A foam-cutting machine runs on a long welded steel bed. This member closes the bed's end near the floor. Heights are from the floor, widths from the bed's centre plane.

- Fits between two corner posts, 76.2 mm square, whose inner faces are 1,577.6 mm apart; underside at 10 mm.
- Four legs of the block table stand on it, all 76.2 mm deep: two centred at ±570 mm, two at ±750.7 mm. They are cut to suit its top.
- Each inner leg brings down up to 1.5 kN. The table overhangs towards the bed's middle and tips the legs that way with at most 3.6 kN m in all.
- A carriage that overruns pushes the outer legs along the bed with 3,900 N in all, 413 mm up.
- Dry hall; 80 a year.

The vertical load is small. The table's overhang matters more: it tries to roll this member about its own length, and an overrun does so the other way. That calls for a closed section, so I saw it from 76.2 x 101.6 x 4 mm rectangular tube in S235, which welds to the posts and needs no tooling.

The overhang's 3.6 kN m goes half to each post. Shear in the wall is 1,800,000 / (2 x 7,047 x 4) = 32 MPa. The overrun acts 352 mm above the tube's centre and gives less, 1.37 kN m. Under an inner leg, 1,500 N x 219 mm over a section modulus of 39,300 mm³ gives 8 MPa.

The 76.2 mm width equals the depth of posts and legs, so their faces line up for welding. Both ends are plain square cuts, 1,577.6 mm apart, and there are no holes.

The part in FreeCAD (millimetres):

```python
"""End sill, drawn about its own middle, which lies 60.8 above the floor; x runs across the bed, z up."""

import FreeCAD as App
import Part
from FreeCAD import Vector

BED_HALF_W = 865
SILL_H = 101.6
END_D = 76.2
END_HALF_W = BED_HALF_W - END_D


def rounded_bar(dx, dy, dz, radius):
    """Feature: a solid bar along x about the origin, its long edges rounded."""
    bar = Part.makeBox(dx, dy, dz, Vector(-dx / 2, -dy / 2, -dz / 2))
    long_edges = [e for e in bar.Edges if e.BoundBox.XLength > dx / 2]
    return bar.makeFillet(radius, long_edges)


def tube(dx, dy, dz, wall):
    """Feature: a length of rectangular tube along x about the origin."""
    outer = rounded_bar(dx, dy, dz, 1.5 * wall)
    inner = rounded_bar(dx, dy - 2 * wall, dz - 2 * wall, wall / 2)
    return outer.cut(inner)


sill = tube(2 * END_HALF_W, END_D, SILL_H, 4)

result = sill
Part.show(result)
```
